Inside the upper arm of a soft pneumatic arm, something must stop the slim inflated skin from kinking. Measured from the arm's end face at the elbow, which is an oval 82 mm wide and 58 high, the chamber narrows to 77 by 35 mm at 42 mm back. Behind that it deepens again, and then it tapers flat to the shoulder hinge, about 130 mm away. The hinge's middle lies 121 mm back and, seen from the shoulder, 46 mm left of the oval's middle and 22 mm above it. The hinge runs at 50° to the end face, with its left end nearer. A 1.6 kg load hangs 400 mm beyond the narrow place and bends it downward with 6.3 N m. The air inside is at 50 kPa. Elbow chambers push on the outside of the end face. The piece is sealed in for life, must not cut the 0.3 mm cloth round it, and should add little mass. The quantity is 20 a year.

Air alone can't do this. At the narrow place the section is about 2,450 mm², so 50 kPa pushes with 122 N. At half the height, 17.5 mm, that resists only 2.1 N m of the 6.3.

I stand strips of 3 mm PET on edge, since the load bends them downward and depth counts most. Two legs joined by a base make a U that can't fall over. At the narrow place the legs are about 17 and 21 mm high. Their second moments of area add up to some 3,500 mm⁴, so the deeper leg sees about 19 MPa even if the air carried nothing.

The base has 26 mm flat and is 42 mm high at its folds. It backs the middle of the end face, where one of the elbow's chambers pushes. The other pushes on a strip some 15 mm wide at the right edge, seen from the shoulder. The base doesn't reach that strip, so only the air inside backs the cloth there. The legs are 79 and 124 mm long, and the longer one reaches nearly to the hinge.

The blank is laser cut. While it is flat, every edge is rounded to a radius of 0.5 mm, and then the legs are bent hot by 69° and 104° at 3 mm inside radius. Leg ends rounded only in outline would leave the sheet's edges square all round, and these can cut the 0.3 mm cloth. All corners of the outline have a 3 mm radius, so the rounded edge runs on past them without a break.

CAD program (FreeCAD, mm):

```python
"""Arm insert."""

import math
import FreeCAD as App
import Part
from FreeCAD import Vector

INSERT, INSERT_SPAN = 3, 26  # a U of PET sheet on edge keeps the slim upper arm from kinking
INSERT_EDGE = 0.5  # the radius of all its edges, so that they can't cut the cloth
INSERT_LEGS = (  # how far each leg is folded; its upper and lower edge at some distances from the fold
    (69, ((2, 21, -21), (30, 13, -4), (55, 15, -3), (79, 18, 11))),
    (104, ((2, 21, -21), (30, 14, -6), (70, 16, -6), (105, 21, 3), (124, 22, 15))))


def neutral(radius, thick):
    """Where in a bent sheet the length is kept."""
    return 0.38 if radius <= thick else 0.43 if radius <= 3 * thick else 0.5


def straights(run, thick, base=0):
    """A run is length, (angle, inside radius), length and so on. For each straight: its start and end in the flat,
    and its frame once folded. The straight numbered base stays flat and starts at x = 0."""
    x, frame, spans = 0, App.Placement(), []
    for length, bend in zip(run[::2], [*run[1::2], None]):
        spans.append((x, x + length, frame))
        if bend:
            angle, radius = bend
            centre = Vector(0, 0, thick + radius if angle > 0 else -radius)
            turn = App.Placement(Vector(0, 0, 0), App.Rotation(Vector(0, 1, 0), -angle), centre)
            frame = frame * App.Placement(Vector(length, 0, 0), App.Rotation()) * turn
            x += length + math.radians(abs(angle)) * (radius + neutral(radius, thick) * thick)
    zero, _, first = spans[base]
    return [(start - zero, end - zero, first.inverse() * frame) for start, end, frame in spans]


def rounded(points, radius):
    """A polygon's face, with all its corners rounded."""
    arcs = []
    for before, corner, after in zip(points[-1:] + points[:-1], points, points[1:] + points[:1]):
        u, v = (before - corner).normalize(), (after - corner).normalize()
        half = u.getAngle(v) / 2
        reach = radius / math.tan(half)
        middle = (u + v).normalize() * (radius / math.sin(half) - radius)
        arcs.append((corner + u * reach, corner + middle, corner + v * reach))
    edges = []
    for arc, following in zip(arcs, arcs[1:] + arcs[:1]):
        edges.append(Part.Arc(*arc).toShape())
        edges.append(Part.LineSegment(arc[2], following[0]).toShape())
    return Part.Face(Part.Wire(edges))


def folded(flat, thick, run, base=0):
    """A flat pattern, folded along its run."""
    sheet = flat.extrude(Vector(0, 0, thick))
    parts = []
    for (start, end, frame), bend in zip(straights(run, thick, base), [*run[1::2], None]):
        panel = sheet.common(Part.makeBox(end - start, 1000, thick, Vector(start, -500, 0)))
        panel = panel.translated(Vector(-start, 0, 0))
        parts.append(panel.transformed(frame.toMatrix()))
        if bend:
            angle, radius = bend
            section = max(panel.Faces, key=lambda f: f.CenterOfMass.x)
            centre = Vector(end - start, 0, thick + radius if angle > 0 else -radius)
            axis = Vector(0, -1 if angle > 0 else 1, 0)
            parts.append(section.revolve(centre, axis, abs(angle)).transformed(frame.toMatrix()))
    return parts[0].multiFuse(parts[1:]).removeSplitter()


def arm_insert():
    """Seen from the shoulder, x runs right, y up and z back from the inside of the end face. The base lies on that face,
    with the oval's middle at x = 13, y = 0, and the legs reach back nearly to the hinge."""
    (first, one), (second, other) = INSERT_LEGS
    run = (one[-1][0], (first, INSERT), INSERT_SPAN, (second, INSERT), other[-1][0])
    spans = straights(run, INSERT, 1)
    stations = [*((spans[0][1] - x, *edges) for x, *edges in reversed(one)), *((spans[2][0] + x, *edges) for x, *edges in other)]
    points = [Vector(x, low, 0) for x, _, low in stations] + [Vector(x, top, 0) for x, top, _ in reversed(stations)]
    return rounded(points, INSERT), INSERT, run, 1


ARM_INSERT = arm_insert()


def make_arm_insert():
    part = folded(*ARM_INSERT)
    # The outline is smooth all round, so the rounding runs on from its curves along the straight edges
    return part.makeFillet(INSERT_EDGE, [e for e in part.Edges if isinstance(e.Curve, Part.Circle)])


result = make_arm_insert()
Part.show(result)
```
